Pilot oil throws this slide from end to end of an 11 mm honed bore in an iron valve block, and so reverses a grinder's table at every stroke, with 7 l/min at 14 bar. Along the bore, from its middle: pump oil crosses at 0 through a 5 mm hole and must also flow on, at every position, to the pilot valve; the cylinder's two ends connect at 10 mm to each side and the outlets at 20 mm, all 6 mm wide; 5 mm pilot holes enter at 35.5 mm, and flat stops stand at 39 mm. At either stop, one end of the cylinder must be fed and the other let out; the travel is 10 mm, and the yearly need is 60.

The slide must switch four ports and never stall halfway. It is turned from 42CrMo4, nitrided, and ground on its lands to 10.97 mm, which leaves 0.03 mm of play in the bore.

- **Length:** 68 mm between stops 78 mm apart gives the 10 mm travel.
- **Middle land:** it is 4 mm wide, less than the 5 mm feed hole. In mid stroke oil still passes on both sides to the pilot valve; a land of 5 mm would cut off the oil that moves the slide.
- **Outer lands:** they begin 17 mm from the middle, so in mid stroke they just shut the 6 mm outlets (20 - 3 = 17) and pressure isn't lost.
- **Grooves:** a 6 mm core leaves 67 mm² for the oil, more than twice a port's 28.
- **Noses:** 5 mm pins, 2 mm long, hold the end faces off the stops. Without them the land would cover the pilot hole.

Full pilot pressure pushes with 1.4 x 95 mm² = 133 N.

The part in OpenSCAD (millimetres):

```openscad
// Spool.

$fn = 96;

RISER = 6;
GALLERY = 10;
SPOOL_D = 11;
SPOOL_HALF = 34;
SPOOL_LAND = 2;
SPOOL_GROOVE = 2 * GALLERY - RISER / 2;  // in mid stroke the outer lands just shut both outlets

r = SPOOL_D / 2 - 0.015;

// Upper half of the profile (r, z), from the middle land to the end
half = [
    [r, SPOOL_LAND],
    [3, SPOOL_LAND],
    [3, SPOOL_GROOVE],
    [r, SPOOL_GROOVE],
    [r, SPOOL_HALF - 2.5],
    [r - 0.5, SPOOL_HALF - 2],
    [2.5, SPOOL_HALF - 2],
    [2.5, SPOOL_HALF],
    [0, SPOOL_HALF]
];

module spool() {
    rotate_extrude()
        polygon(concat(
            [for (i = [len(half) - 1 : -1 : 0]) [half[i][0], -half[i][1]]],
            half
        ));
}

spool();
```
